- One of two short pivots on which a hand lever's yoke swings inside a frame, to tighten a strap.
- Datum: the outer face of the frame's cheek. Distances run inward.
- Frame cheek: 0 to 5.5 mm, bore 6 mm. Cheek and yoke are aluminium 6061-T6.
- Yoke arm: 5.7 to 12.3 mm, bore 6.1 mm. It swings through 120 degrees at each use.
- The space between the yoke's arms must stay open for a spring rod, so no pin may run right through. Up to 5 mm past the arm is free.
- Load: up to 600 N across each pin, at the lever's stops.
- Outdoors and wet. Crews must be able to take it out.
- 40 a year.

With no through pin allowed, each pivot works in single shear between cheek and arm. At 5.95 mm diameter, 600 N gives 600 / 27.8 = 22 MPa in shear, 600 x 3.5 / 20.7 = 101 MPa in bending and 600 / (5.95 x 5.5) = 18 MPa on the cheek's bore, as a mean. The load acts beside the cheek and tilts the pin, so the bore's inner edge sees up to 600 x (6 x 3.5 + 4 x 5.5) / (5.95 x 5.5 x 5.5) = 143 MPa, about half the yield strength of 6061-T6. Strength is no problem, but the yoke rubs on the pin at each use. I take 42CrMo4 bar as sold at 30 HRC, which needs no later hardening, and nickel plate it against the wet.

A head, 10 mm across and 2 mm thick, rests on the cheek. At the other end a groove, 5 mm in diameter and 0.75 mm wide, takes a standard E-clip. It starts 12.4 mm from the head, which leaves the yoke 0.1 mm free, and the pin ends 2.6 mm past the arm.

Head, shank and groove are all turned.

The part in FreeCAD (millimetres):

```python
"""Lever pin. Headed, with a groove for an E-clip DIN 6799 5.
The head seats on the cheek's outer face at z = 0, and the shank runs inward, toward -z. CHEEK_Y and YOKE_Y are measured from the frame's middle."""

import FreeCAD as App
import Part
from FreeCAD import Vector

CHEEK_Y = (21, 26.5)
YOKE_Y = (14.2, 20.8)
LEVER_PIN_D = 6


def section(*corners):
    """Half the section of a round piece, through corners (radius, z)."""
    points = [Vector(r, 0, z) for r, z in corners]
    return Part.Face(Part.makePolygon(points + points[:1]))


def stepped(z, *steps, lead):
    """Half the section of a shaft from z through steps (diameter, z of its end), with a chamfer on every outer corner."""
    corners, radii = [(0, z)], [0] + [d / 2 for d, _ in steps] + [0]
    for (_, end), before, r, after in zip(steps, radii, radii[1:], radii[2:]):
        rise, fall = min(lead, r - before), min(lead, r - after)
        corners += [(r - rise, z), (r, z + rise)] if rise > 0 else [(r, z)]
        corners += [(r, end - fall), (r - fall, end)] if fall > 0 else [(r, end)]
        z = end
    return section(*corners, (0, z))


LEVER_PIN_GRIP = CHEEK_Y[1] - YOKE_Y[0] + 0.1

profile = stepped(-LEVER_PIN_GRIP - 2.5, (LEVER_PIN_D - 0.05, -LEVER_PIN_GRIP - 0.75), (5, -LEVER_PIN_GRIP), (LEVER_PIN_D - 0.05, 0), (10, 2), lead=0.1)
pin = profile.revolve(Vector(0, 0, 0), Vector(0, 0, -1), 360)

result = pin
Part.show(result)
```
